A small biped stands on one foot at every step, and this is the left one. It also houses the ankle motor. Datum: ankle roll axis; x outward, y rearward, z up, mm.
- Table at z −10.3. The robot's mid-plane is at x −15, and the other foot stands beyond it.
- MG90S servo lying flat, shaft on the axis and to the rear, long end outward. Case 22.8 × 12.2, bottom cover removed: rim at y 0.5, soldered board to y −3.7. Four case screws come from the front. The lead, 4 × 1.2, leaves at the inward end, from y −0.7 to 0.5. Tabs seat at y 13.5, holes at x −8.7 and 19.3.
- Ankle block straddles the servo: inner faces at y −7.1 and 23.8. Rolled 25 degrees either way, its corners dip to z −7.7. At the front it turns on a 3.5 mm spacer seated at y −6.8, under an M2×6 screw.
- The shin's motor hangs above the toes. When the robot leans onto a bent leg, the motor's lower tab comes down to the toe ridge, so the controller limits the lean to 22 degrees with the shin at 20, to 15 at 35 and to 10 at 50.
- Robot's weight: 4.8 N. The motor holds 70 N mm for minutes.
- 50 a year.

Height is the tightest limit. Between table and servo there are 10.3 − 6.1 = 4.2 mm. The sole takes 2.2, a bed under the servo 1.8, and 0.2 is left as play. The sole's top at z −8.1 clears the tilted ankle block by 0.4 mm.

The sole is 37.5 mm wide and 61.5 mm long. It reaches 13 mm inward, which leaves 2 mm to the mid-plane. The robot's weight over that edge asks 4.8 × 13 = 62 N mm, which the motor can hold.

An upright wall in front of the servo is its new bottom, with a cup 4.5 mm deep. Its floor is 2.8 mm thick and holds a brass insert for the pivot screw, which ends 0.3 mm short of the cup. Two posts take the servo's tabs, so the case is held there as well as at its bottom. The lead is not held: its notch is 4.4 × 1.3 mm, so a pull on the lead reaches its soldered joints. The notch must be only 1.0 mm deep, so that the case pinches the lead by 0.2.

The foot is printed in PETG on its sole, with support in the cup. A notched ridge, 4.8 mm high over all, forms the toes.

The part in FreeCAD (millimetres):

```python
"""Left foot."""

import math

import FreeCAD as App
import Part
from FreeCAD import Vector

SERVO_L, SERVO_W, TAB_Z = 22.8, 12.2, 18.5
NEAR = SERVO_W / 2
FAR = SERVO_L - NEAR
TAB_PITCH = 28
FAR_TAB, NEAR_TAB = (FAR - NEAR + TAB_PITCH) / 2, (FAR - NEAR - TAB_PITCH) / 2
COVER_H = 5.5
CASE_SCREWS = [(x, y) for x in (1.5 - NEAR, FAR - 1.5) for y in (4.1, -4.1)]
CASE_WALL = 1
CASE_CORNER = 3.6
LEAD_W, LEAD_T = 4, 1.2
FIT = 0.2
GAP = 0.3
LEAD_IN = 0.3
HEAD_PLAY = 0.1
RIM, CUP_FLOOR, CUP_CORNER = 1.2, CASE_WALL, 1
INSERT_D, INSERT_L = 3, 2.5
IDLER_TOP = CUP_FLOOR - GAP
IDLER_SEAT = IDLER_TOP - INSERT_L
SEAT = NEAR + FIT
SEAT_END = FAR + FIT
CUP_NEAR, CUP_FAR = NEAR + 0.7, SEAT_END + RIM
POST_END, POST_TOP = FAR_TAB + 2, 3.5
TAB_PILOT = 1.6
CUP_CLEAR = 1.5
CASE_POCKET = 2.6
POCKET_H = 1
WALL = 2
ANKLE_X = 15
ANKLE_Z = 10.3
LEG_ROLL_Y = -5
SOLE_X, SOLE_Y, SOLE_T, FOOT_POST_L = (2, 39.5), (-31.5, 30), 2.2, 6
TOE_H, TOE_L, TOE_R, TOE_BACK, TOE_SLOPE = 4.8, 4, 2.4, 1.2, 3.5
X, Y = Vector(1, 0, 0), Vector(0, 1, 0)


def block(xs, ys, zs):
    """A box between two values of x, of y and of z."""
    return Part.makeBox(*(abs(b - a) for a, b in (xs, ys, zs)), Vector(min(xs), min(ys), min(zs)))


def prism(axis, span, corners):
    """An outline drawn across an axis, extruded along it over the span. A third number rounds that corner."""
    way = {"x": X, "y": Y}[axis]
    length = span[1] - span[0]
    points = [Vector(span[0], c[0], c[1]) if axis == "x" else Vector(c[0], span[0], c[1]) for c in corners]
    solid = Part.Face(Part.makePolygon(points + points[:1])).extrude(way * length)
    for point, corner in zip(points, corners):
        if len(corner) == 3:
            middle = point + way * (length / 2)
            edges = [e for e in solid.Edges if e.CenterOfMass.distanceToPoint(middle) < 1e-5]
            solid = solid.makeFillet(corner[2], edges)
    return solid


def bore(body, at, way, d, depth, lead=LEAD_IN):
    """A hole from a face inward, with a lead-in at its mouth."""
    body = body.cut(Part.makeCylinder(d / 2, depth, at, way))
    return body.cut(Part.makeCone(d / 2 + lead, d / 2, lead, at, way))


def spot(frame, x=0, y=0, z=0):
    return frame.multVec(Vector(x, y, z))


def case_bore(servo, z, grow=0):
    """The opening in the bottom of a servo's case, between its four screw posts."""
    middle = SERVO_L / 2 - NEAR
    a = SERVO_L / 2 - CASE_WALL + grow
    b = SERVO_W / 2 - CASE_WALL + grow
    c = CASE_CORNER + (2 - math.sqrt(2)) * grow
    outline = [(a, c - b), (a, b - c), (a - c, b), (c - a, b), (-a, b - c), (-a, c - b), (c - a, -b), (a - c, -b)]
    points = [spot(servo, middle + x, y, z) for x, y in outline]
    return Part.makePolygon(points + points[:1])


def servo_cup(body, servo):
    """Hollows a link to the flat-floored inside of the MG90S cover, with a notch that lets the lead out, four screw holes, and the idler's hole in its back."""
    way = servo.Rotation.multVec(Vector(0, 0, 1))
    floor = CUP_FLOOR + LEAD_IN
    body = body.cut(Part.Face(case_bore(servo, COVER_H)).extrude(way * (floor - COVER_H)))
    body = body.cut(Part.makeLoft([case_bore(servo, floor), case_bore(servo, CUP_FLOOR, -LEAD_IN)], True, True))
    body = body.cut(Part.makeLoft([case_bore(servo, COVER_H - LEAD_IN), case_bore(servo, COVER_H, LEAD_IN)], True, True))
    notch = block((-NEAR - WALL, -NEAR + WALL), (-LEAD_W / 2 - FIT, LEAD_W / 2 + FIT), (COVER_H - LEAD_T - HEAD_PLAY, COVER_H))
    body = body.cut(notch.transformed(servo.toMatrix()))
    body = bore(body, spot(servo, z=IDLER_SEAT), way, INSERT_D, CUP_FLOOR - IDLER_SEAT, FIT)
    for x, y in CASE_SCREWS:
        body = body.cut(Part.makeCylinder(CASE_POCKET / 2, POCKET_H - IDLER_SEAT, spot(servo, x, y, IDLER_SEAT), way))
        body = body.cut(Part.makeCylinder(CUP_CLEAR / 2, COVER_H, spot(servo, x, y), way))
    return body


def tab_pilot(body, servo, x=FAR_TAB):
    way = servo.Rotation.multVec(Vector(0, 0, -1))
    return bore(body, spot(servo, x, 0, TAB_Z), way, TAB_PILOT, 7)


ANKLE_SERVO = App.Placement(Vector(0, LEG_ROLL_Y, 0), App.Rotation(X, -90))
LEG_CUP = (LEG_ROLL_Y + IDLER_SEAT, LEG_ROLL_Y + COVER_H)


def make_left_foot():
    inner, outer = (x - ANKLE_X for x in SOLE_X)
    ground, tab, mid = -ANKLE_Z, LEG_ROLL_Y + TAB_Z, (inner + outer) / 2
    sole, toe = ground + SOLE_T, ground + TOE_H
    foot = prism("x", (inner, outer), [(SOLE_Y[0], ground), (SOLE_Y[0], toe, TOE_R), (SOLE_Y[0] + TOE_L - TOE_BACK, toe), (SOLE_Y[0] + TOE_L, sole), (SOLE_Y[1], sole), (SOLE_Y[1], ground)])
    for x in (inner, mid, outer):
        foot = foot.cut(prism("y", (SOLE_Y[0], SOLE_Y[0] + TOE_L), [(x, sole), (x + TOE_SLOPE, toe), (x - TOE_SLOPE, toe)]))
    foot = foot.fuse(prism("y", LEG_CUP, [(-CUP_NEAR, sole), (-CUP_NEAR, SEAT, CUP_CORNER), (CUP_FAR, SEAT), (CUP_FAR, sole)]))
    foot = foot.fuse(block((-SEAT, SEAT_END), (LEG_ROLL_Y, tab), (sole, -SEAT)))
    for post in ((SEAT_END, POST_END), (NEAR_TAB - 2, -SEAT)):
        foot = foot.fuse(block(post, (tab - FOOT_POST_L, tab), (sole, POST_TOP)))
    foot = foot.removeSplitter()
    foot = servo_cup(foot, ANKLE_SERVO)
    foot = tab_pilot(foot, ANKLE_SERVO)
    foot = tab_pilot(foot, ANKLE_SERVO, NEAR_TAB)
    return foot.removeSplitter()


result = make_left_foot()
Part.show(result)
```
